Breakers and residual current devices share one moving contact, which takes 20 A from a 2.2 mm copper braid and must press on a silver tip with at least 4 N. From the centre of a fixed 2.5 mm axle, against which it rests when open, and with the contacts just touching, it turns on a 2.5 mm rod 8 mm below, carried by a lever that swings on the axle, is linked to the toggle's crank, and stands 19° open when off; the tip's face is 7.8 mm to the contact side and 21.5 mm below; a spring of 3.3 mm bore, pushing with 13 N when closed, ends 4.9 mm to the contact side and 2.5 mm below; the braid joins the far edge 14.5 or 20 mm below, and a latch's paddle strikes the contact side 13 to 17 mm below. The parts on either side leave a gap of 1.9 mm, and 16,000 are needed a year.

All the points that this contact must reach lie in one plane, so it is a flat copper stamping. At 1.5 mm thick it has 0.2 mm free on each side.

It works as a rocker on the rod, in a 2.6 mm hole. Closed, the spring acts 5.5 mm above the rod and the nose presses about 13.5 mm below it: 13 × 5.5 / 13.5 = 5.3 N, over the 4 N asked. Open, a straight edge at the top rests on the axle, so the spring's push then opens the whole lever.

A nib 1.8 mm long enters the spring's bore and keeps it in place. A recess on the contact side leaves the paddle a straight edge to strike.

With the braid at its upper place, the current passes a waist 3.4 mm wide: 20 / (3.4 × 1.5) = 3.9 A/mm². The arm is plated with 5 µm of silver, because bare copper oxidises and a few newtons would not press through the film reliably.

The model, in OpenSCAD:

```openscad
// Contact arm.

$fn = 96;

toggle_y = -9;
toggle_z = 57;
toggle_at = [toggle_y, toggle_z];
tip_t = 1;
band_t = 1.2;
rod_d = 2.5;
pivot = [8, 48];
link_seat = [0, 7.5];
arm_pin = [0, -8];
crank_r = 5.5;
crank_off = 52;
link_l = 12.8;
arm_t = 1.5;
main_spring_at = [-9, 44];
main_spring_l = 13.2;
solenoid_at = [-2, 33.5];
pole_tip_z = 26.5;
pole_contact_y = solenoid_at[0] + band_t;

function unit(v) = v / norm(v);

// The arc of radius r that rounds corner p, on the way from a to b.
function rounded(a, p, b, r) =
    let (
        u = unit(a - p),
        v = unit(b - p),
        half = acos(u * v) / 2,
        centre = p + unit(u + v) * r / sin(half),
        start = p + u * r / tan(half) - centre,
        from = atan2(start[1], start[0]),
        sweep = (180 - 2 * half) * sign(cross(p - a, b - p)),
        steps = max(2, ceil($fn * abs(sweep) / 360))
    )
    [for (i = [0:steps]) polar(r, from + sweep * i / steps, centre)];

// A polygon; the third number of each point rounds that corner.
module outline(points) {
    n = len(points);
    xy = [for (p = points) [p[0], p[1]]];
    polygon([
        for (i = [0:n - 1])
            each rounded(xy[(i + n - 1) % n], xy[i], xy[(i + 1) % n], points[i][2])
    ]);
}

function polar(r, angle, centre = [0, 0]) = centre + r * [cos(angle), sin(angle)];

// Points turned about the origin.
function swung(points, angle) = [
    for (p = points)
        let (q = polar(norm([p[0], p[1]]), atan2(p[1], p[0]) + angle))
        [q[0], q[1], p[2]]
];

// How far the contact lever stands open, with the toggle's crank at this angle.
function lever_angle(crank) =
    let (
        d = polar(crank_r, crank, toggle_at) - pivot,
        reach = norm(d),
        arm = link_seat[1]
    )
    atan2(d[1], d[0]) - acos((pow(reach, 2) + pow(arm, 2) - pow(link_l, 2)) / (2 * reach * arm)) - 90;

lever_off = lever_angle(crank_off);
arm_front = -2;

// The main spring pushes between the axle and the arm's own rod: it opens the lever,
// and presses the nose on the fixed contact.
function arm_outline() =
    let (
        y = main_spring_at[0] + main_spring_l - pivot[0],
        z = main_spring_at[1] - pivot[1],
        nose = pole_contact_y + tip_t - pivot[0],
        tip = pole_tip_z - pivot[1],
        seat = swung([
            [y, z + 4, 0.8],
            [y, z + 1.25, 0.3],
            [y - 1.8, z + 0.9, 0.7],
            [y - 1.8, z - 0.9, 0.7],
            [y, z - 1.25, 0.3],
            [y, z - 3.2, 0.8]
        ], -lever_off)
    )
    [
        [-rod_d / 2, 1.6, 0.8],
        each seat,
        [-4, -10, 2],
        [arm_front, -12.3, 1],
        [arm_front, -17.6, 0.8],
        [nose, tip + 2, 1],
        [nose, tip - 2, 1],
        [-2, tip - 4, 1],
        [3.7, -13, 3],
        [3.7, -4.5, 2],
        [-rod_d / 2, -2.8, 0.8]
    ];

rotate([90, 0, 90])
    linear_extrude(height = arm_t, center = true)
        difference() {
            outline(arm_outline());
            translate(arm_pin)
                circle(d = rod_d + 0.1);
        }
```
